This short conductor takes phase L1 from a contactor's terminal to the nearest bus. It occurs at five places in each 480 V cabinet, so 500 are needed a year.

Measure from the contactor's bolt. The terminal there is 60 mm wide, has an M12 thread and ends 20 mm toward the bus. At 75 mm, an M12 bolt passes through a spacer 40 mm across into the bus and its insulator. Terminal and spacer faces are level.

At one of the five places a cable pad's foot lies on top. It shares the bolt at 75 mm and needs a second M12 bolt at 35 mm, put in from the front. Behind that point only the gap between terminal and spacer is open.

The link carries 903 A, 1200 A at most, and 80 kA peak in a fault. The next phase runs parallel at 110 mm. Indoor air, up to 40 °C.

With both seats level, a straight flat piece does the job and needs no bend. I saw it from 60 x 10 mm copper bar, 115 mm long, then drill, tap and tin it. The width matches the terminal and leaves 50 mm to the next phase.

The end holes are 13.5 mm, 75 mm apart. Beside them 465 mm² of copper remain, so 903 A gives 1.9 A/mm², and 1200 A gives 2.6 A/mm². Each end runs on for 20 mm, enough to seat a 29 mm washer fully.

The M12 thread at 35 mm is for the cable pad's second bolt, which stops the pad from turning about the first. A nut there would sit in a 35 mm gap behind the link, where a spanner hardly reaches. Four of the five links leave the thread empty. I accept that, as a single version needs only one jig.

The part in OpenSCAD (millimetres):

```openscad
// Contactor link L1.

$fn = 96;

CLEAR_12 = 13.5;  // ISO 273 medium hole for M12
BAR_W = 60;
BAR_T = 10;
BAR_END = 20;
BAR_NEXT = 40;
BUS_PITCH = 90;
LINK = 75;
eps = 0.01;

module holes(row, d) {
    for (x = row)
        translate([x, 0, -eps])
            cylinder(d = d, h = BAR_T + 2 * eps);
}

// Bar 60 x 10 along x with holes for M12, and threads M12. A lap takes one bolt with a conical washer;
// the lap with the cable pad takes two, at 40 N m.
module flat_bar(large, threads = []) {
    row = concat(large, threads);
    x0 = min(row) - BAR_END;
    x1 = max(row) + BAR_END;
    difference() {
        translate([x0, -BAR_W / 2, 0])
            cube([x1 - x0, BAR_W, BAR_T]);
        holes(large, CLEAR_12);
        holes(threads, 12);
    }
}

phase = 0;

length = LINK + phase * BUS_PITCH;

flat_bar([0, length], threads = [length - BAR_NEXT]);
```
